A camera turret turns about a horizontal axis on the nose of a drone. This shaft joins the turret's fork to a hollow direct-drive motor and runs in the bearings between them. Distances run aft from the fork's mounting face.

- Two 6705 bearings, 25 × 32 × 4 mm, a preloaded pair, from 2.5 to 10.5 mm. Their inner rings must be clamped firmly, though a pair may be up to 0.24 mm narrow.
- A loose spacer, 4 mm long with a 25.1 mm bore, follows them up to the motor's face at 14.5 mm.
- Motor: centring spigot 15 mm across, 1.5 mm long. Four M3 screws on a 20 mm circle pass from the fork into it; a 3 mm dowel on the same circle sets the angle.
- A slip ring 12.4 mm across lies inside, and the fork has a spigot of the same size.
- 0.4 kg hangs 57 mm ahead; landing at 10 g. Peak torque 0.1 N m.
- 400 a year.

Precision rules this shaft, not strength: 39 N at 57 mm gives under 2 MPa in the tube. It is turned from 6061-T6 bar, with journal, shoulder, bore and motor recess cut in one chucking so that they share an axis.

A flange 27.5 mm across and 2.5 mm thick bears on the inner ring and stays clear of the outer. The journal measures 25.006 mm, a k5 fit. The shaft is 14.2 mm long and ends 0.3 mm short of the motor's face. The screws therefore always clamp rings and spacer, even with a pair 0.24 mm narrow, and never bottom on the shaft.

A recess 15.02 mm across and 2 mm deep centres the motor's 1.5 mm spigot. The 12.6 mm bore clears the slip ring by 0.1 mm all round and centres the fork.

Four 3.2 mm holes leave about 0.9 mm of wall to the recess and to the journal, so the recess could hardly be larger. The dowel's hole measures 3.02 mm, so that even the thickest m6 dowel, 3.008 mm, slides in, and retaining compound holds it. A press fit, with the hole 0.02 mm under size, is too tight here: it stretches the hole by about 0.7%, while 6061-T6 yields at about 0.4%, and with only 1 mm of wall outside it the journal bulges under the bearings.

The part in build123d (millimetres):

```python
"""Roll shaft. A recess centres the motor's rotor on it, and a dowel clocks rotor and yoke."""

import math
from build123d import *

CUT = Mode.SUBTRACT
X, Y, Z = Vector(1, 0, 0), Vector(0, 1, 0), Vector(0, 0, 1)
LEAD = 0.4  # lead-in chamfer of shafts and seats
SLIP = 0.02  # clearance of slip fits
BALL_Y = -241
HUB_Y = (59, 62.5)
PLATE_Y = -177
PLATE_LIP = 1
ROLL_BEARING, SHAFT_FLANGE, SHAFT_HOLE = (25, 32, 4), 27.5, 3.2  # two 6705, back to back
RING_NIP = 0.3
ROLL_MOTOR_Y = (-164, -146)
ROLL_BORE = 12.6
ROLL_BOLTS = 20
ROLL_SPINDLE = 15
ROLL_PILOT = 1.5
ROLL_DOWEL = (3, 20)


def rod(at, way, d, length, mode=Mode.ADD):
    """A cylinder that starts at a point."""
    with Locations(Plane(at, z_dir=way)):
        Cylinder(d / 2, length, align=(Align.CENTER, Align.CENTER, Align.MIN), mode=mode)


def spin(corners, axis=Axis.Z, mode=Mode.ADD):
    """A polygon of (radius, place along the axis), turned about that axis."""
    with BuildSketch(Plane(axis.position, x_dir=Y if axis.direction == X else X, z_dir=(Y if axis.direction == X else X).cross(axis.direction))) as outline:
        with BuildLine():
            Polyline(*corners, close=True)
        make_face()
    revolve(outline.sketch, axis, mode=mode)


def square(x, y=None):
    """The four corners at plus and minus x and y."""
    return [(a * x, b * (y or x)) for a, b in ((1, 1), (-1, 1), (-1, -1), (1, -1))]


def bolt_square(circle):
    """Four holes on a bolt circle, at 45 degrees."""
    return square(circle / 2 * math.sqrt(0.5))


ROLL_JOURNAL = ROLL_BEARING[0] + 0.006
BEARING_YS = [PLATE_Y + PLATE_LIP + k * ROLL_BEARING[2] for k in range(3)]  # the faces of the two bearings
ROLL_SHAFT_L, ROLL_SHOULDER = ROLL_MOTOR_Y[0] - RING_NIP - BALL_Y - HUB_Y[1], BEARING_YS[0] - BALL_Y - HUB_Y[1]
ROLL_RECESS = (ROLL_SPINDLE + SLIP, ROLL_PILOT + 0.5)  # diameter and depth

bore, journal, flange, recess = ROLL_BORE / 2, ROLL_JOURNAL / 2, SHAFT_FLANGE / 2, ROLL_RECESS[0] / 2
floor = ROLL_SHAFT_L - ROLL_RECESS[1]
with BuildPart() as shaft:
    spin([(bore, 0), (flange - LEAD, 0), (flange, LEAD), (flange, ROLL_SHOULDER), (journal, ROLL_SHOULDER), (journal, ROLL_SHAFT_L - LEAD), (journal - LEAD, ROLL_SHAFT_L),
          (recess + LEAD, ROLL_SHAFT_L), (recess, ROLL_SHAFT_L - LEAD), (recess, floor), (bore, floor)])
    for x, y in bolt_square(ROLL_BOLTS):
        rod((x, y, 0), Z, SHAFT_HOLE, ROLL_SHAFT_L, CUT)
    rod((0, ROLL_BOLTS / 2, 0), Z, ROLL_DOWEL[0] + SLIP, ROLL_SHAFT_L, CUT)  # the dowel is held by retaining compound; a press fit would bulge the journal

result = shaft.part
```
